Two status lights shine out of each speed controller on a drone's arms, and need a clear, watertight window that can be seen from across a field. They shine through 5 mm holes, 24 mm apart, in a flat land on the controller's metal case. The land is 45 mm long and 11 mm wide, between the end of the case and a raised housing 12 mm high; the holes' centres are 6.4 mm from the end. Nothing should stand higher than that housing. There is no load but knocks, hose jets and sun. There are eight controllers on a drone, so 160,000 windows a year.

Clear polycarbonate is the choice: acrylic is clearer but cracks when an arm is knocked against a van door. It must be a UV-stabilised grade, as the plain one yellows and turns brittle in the sun. At 160,000 a year it is a simple moulding without slides.

One window covers both lights, so there is one joint to seal. It is a small open box, 44 x 9.5 mm at the foot, which leaves a margin on the land for the glue to squeeze out. It stands 10 mm high, 2 mm below the housing beside it. Raised like this, its sides light up too, and the lamp can be seen from low angles, where a flush window would go dark.

The wall is 1.5 mm all over, so it cools evenly and stays clear. The sides have 2° of draft and the corners a 3 mm radius. The wall's edge is the glued face; screws would need ears, for which the land has no room.

The model, in FreeCAD:

```python
"""Controller lens, drawn in its place on the arm.

The land is the plane y = 52, and the window stands up from it toward +y. x runs across the land,
from the case's end at x = -173.6; z runs along it, from midway between the two lights.
"""

import math

import FreeCAD as App
import Part
from FreeCAD import Vector

ESC_FROM = -174
ESC_BODY = 52
ESC_OUT = 62
ESC_LENS = 8.5


def oblong(y, u0, u1, v0, v1, r):
    """A rounded rectangle at y, with u along x and v along z."""
    corners = [
        (u1 - r, v0 + r, -90),
        (u1 - r, v1 - r, 0),
        (u0 + r, v1 - r, 90),
        (u0 + r, v0 + r, 180),
    ]
    arcs = []
    for u, v, start in corners:
        angles = [math.radians(start + turn) for turn in (0, 45, 90)]
        arcs.append([Vector(u + r * math.cos(a), y, v + r * math.sin(a)) for a in angles])
    edges = []
    for arc, following in zip(arcs, arcs[1:] + arcs[:1]):
        edges.append(Part.Arc(*arc).toShape())
        edges.append(Part.LineSegment(arc[2], following[0]).toShape())
    return Part.Wire(edges)


def prism(y, length, u0, u1, v0, v1, r, draft):
    """A rounded block standing up from y toward +y; it narrows by the draft."""
    d = length * math.tan(math.radians(draft))
    foot = oblong(y, u0, u1, v0, v1, r)
    top = oblong(y + length, u0 + d, u1 - d, v0 + d, v1 - d, r - d)
    return Part.makeLoft([foot, top], True, True)


def esc_lens_body(inset):
    x = ESC_FROM + 1.2
    return prism(ESC_BODY, ESC_OUT - ESC_BODY - inset,
                 x + inset, x + ESC_LENS + 1 - inset, inset - 22, 22 - inset, 3 - inset, 2)


result = esc_lens_body(0).cut(esc_lens_body(1.5))
Part.show(result)
```
